The first wheel of a servo's gear train takes the motor's drive and passes it to a pinion on the same axis. z = 0 is the wheel's lower face.

- Motor pinion: 9 teeth, module 0.3, 20 degrees, shift +0.55, 3.55 mm over the tips, 8.85 mm away, z = -0.6 to 1.4. The reduction is 50 : 9.
- Its own pinion: 13 teeth, module 0.3, turned down to 4.2 mm at the lower end to enter the wheel. The two must turn as one.
- Output shaft: 6.6 mm across, 11.25 mm away.
- Above: another wheel from z = 1.55. The two can float 0.35 mm toward each other.
- Below: a fixed plate at z = -0.4.

It carries 133 mN m at stall and runs at 4,200 rpm in grease. 30,000 are needed each year.

Fifty teeth at module 0.3 with a shift of -0.55 match the pinion at 8.85 mm centres. The shift also keeps the wheel down to 15.25 mm over the tips, so it passes the output shaft with 0.3 mm to spare.

The face is 1 mm wide. With 0.35 mm of float, that leaves 0.2 mm to the wheel above. The tooth force is only 133 / 7.5 = 18 N, which 42CrMo4, heat-treated before cutting, should carry on that width.

For the pinion I broach a hole with 13 tooth spaces, 0.02 mm tight on the turned-down end. The flanks there are 0.24 mm deep, so 133 mN m at a 1.97 mm radius presses on 3.1 mm² with 22 MPa. Form carries the torque and the press only keeps the pieces together. The wheel stays a flat disc, turned from bar and hobbed.

The model, in CadQuery:

```python
"""Wheel A."""

import math
import cadquery as cq


class Gear:
    def __init__(self, module, teeth, shift, tip, backlash, angle=20):
        self.module, self.teeth, self.shift = module, teeth, shift
        self.tip, self.backlash, self.angle = tip, backlash, angle  # tip: the blank's diameter; backlash: taken off each tooth


WHEEL_A = Gear(0.3, 50, -0.55, 15.25, 0.03)
PINION_A = Gear(0.3, 13, 0.55, 4.8, 0.02)


def root_d(gear):
    return gear.module * (gear.teeth - 2.5 + 2 * gear.shift)


PRESS = 0.02
WHEEL_A_W = 1


class Stub:
    """A pinion's teeth, turned down to key it into its wheel."""

    def __init__(self, d, pilot):
        self.d, self.pilot = d, pilot


STUB_A = Stub(4.2, 3.7)


def polar(radius, angle):
    return radius * math.cos(angle), radius * math.sin(angle)


def teeth_outline(gear, root=None):
    """Involute teeth, the first one on +x; root may cut them short."""
    pitch_r, pressure = gear.module * gear.teeth / 2, math.radians(gear.angle)
    base_r, tip_r, root_r = pitch_r * math.cos(pressure), gear.tip / 2, (root or root_d(gear)) / 2
    thickness = gear.module * (math.pi / 2 + 2 * gear.shift * math.tan(pressure)) - gear.backlash

    def half(radius):
        slope = math.acos(min(base_r / radius, 1))
        return thickness / (2 * pitch_r) + math.tan(pressure) - pressure - math.tan(slope) + slope

    gap_r = root_r if root else root_r + gear.module / 4  # where the rounded root begins
    foot_r, step = max(base_r, gap_r), 2 * math.pi / gear.teeth
    radii = [foot_r + (tip_r - foot_r) * (k / 4) ** 1.5 for k in range(5)]
    outline = cq.Workplane("XY").moveTo(*polar(gap_r, -half(gap_r)))
    for tooth in range(gear.teeth):
        middle = tooth * step
        if foot_r > gap_r:
            outline = outline.lineTo(*polar(foot_r, middle - half(foot_r)))
        outline = (
            outline.spline([polar(r, middle - half(r)) for r in radii])
            .threePointArc(polar(tip_r, middle), polar(tip_r, middle + half(tip_r)))
            .spline([polar(r, middle + half(r)) for r in reversed(radii)])
        )
        if foot_r > gap_r:
            outline = outline.lineTo(*polar(gap_r, middle + half(gap_r)))
        outline = outline.threePointArc(
            polar(root_r, middle + step / 2), polar(gap_r, middle + step - half(gap_r))
        )
    return outline.close()


def keyed_hole(pinion, stub):
    """The broached hole of a wheel, tight on its pinion's stub."""
    hole = Gear(
        pinion.module, pinion.teeth, pinion.shift, stub.d - PRESS, pinion.backlash + PRESS / 2, pinion.angle
    )
    return teeth_outline(hole, stub.pilot)


wheel = teeth_outline(WHEEL_A).extrude(WHEEL_A_W)
wheel = wheel.cut(keyed_hole(PINION_A, STUB_A).extrude(WHEEL_A_W))

result = wheel
```
